A small hand valve shuts the air to one finger of a rehabilitation glove. A plug turns 90 degrees in a barrel, and this part makes the joint between them tight.

Datum: the crossing of the plug's axis and the air way.
- Plug: 4.8 mm diameter, with a 1.7 mm cross hole.
- Barrel bore: 6.2 mm, with a floor 2.4 mm below the datum and a 1.7 mm port on each side.
- The floor has two recesses, 1.8 mm wide and 1.8 mm deep, opposite each other and square to the air way.
- Air from -75 to +130 kPa; no leak past the plug, open or shut.
- The part must not turn with the plug, and the plug must stay where it is set.
- Greased; replaceable.
- 150,000 a year, five per glove.

Two hard plastic parts would need a ground fit to hold air. A soft sleeve between them takes up the moulding tolerances instead. It is moulded in silicone, 6.3 mm outside, 4.5 mm inside and 4.8 mm long.

Its free wall is 0.9 mm, and the gap between plug and barrel is (6.2 - 4.8) / 2 = 0.7 mm. The squeeze of about a fifth seals both ports and gives the friction that holds the plug in place.

Two 1.7 mm ports pass through the wall. With the plug turned to shut, about 2 mm of sealing face lies between its hole and each port; toward the sleeve's ends there is 1.55 mm.

Two tabs, 1.6 mm wide and 1.6 mm long, stand out from the lower end into the barrel's recesses. They keep the ports in line when the plug turns.

CAD program (FreeCAD, mm):

```python
"""Valve seal. A greased sleeve between plug and barrel. It seals both ports, and its grip keeps the plug where it is set."""

import FreeCAD as App
import Part
from FreeCAD import Vector

PORT_D = 1.7
SEAL_D = 6.3
SEAL_BORE = 4.5
SEAL_L = 4.8
SEAL_TAB = 1.6  # two tabs key it to the barrel

# sleeve over the full height, tabs included
seal = Part.makeCylinder(SEAL_D / 2, SEAL_L + SEAL_TAB, Vector(0, 0, -SEAL_L / 2 - SEAL_TAB))
bore = Part.makeCylinder(SEAL_BORE / 2, 3 * SEAL_L, Vector(0, 0, -1.5 * SEAL_L))
port = Part.makeCylinder(PORT_D / 2, SEAL_D + 1, Vector(0, -(SEAL_D + 1) / 2, 0), Vector(0, 1, 0))

# clear both sides of the lower end, which leaves the tabs on the x axis
sides = [
    Part.makeBox(SEAL_D + 2, SEAL_D, SEAL_TAB + 1, Vector(-SEAL_D / 2 - 1, y, -SEAL_L / 2 - SEAL_TAB - 1))
    for y in (SEAL_TAB / 2, -SEAL_TAB / 2 - SEAL_D)
]

seal = seal.cut(bore)
for side in sides:
    seal = seal.cut(side)
seal = seal.cut(port)

result = seal
Part.show(result)
```
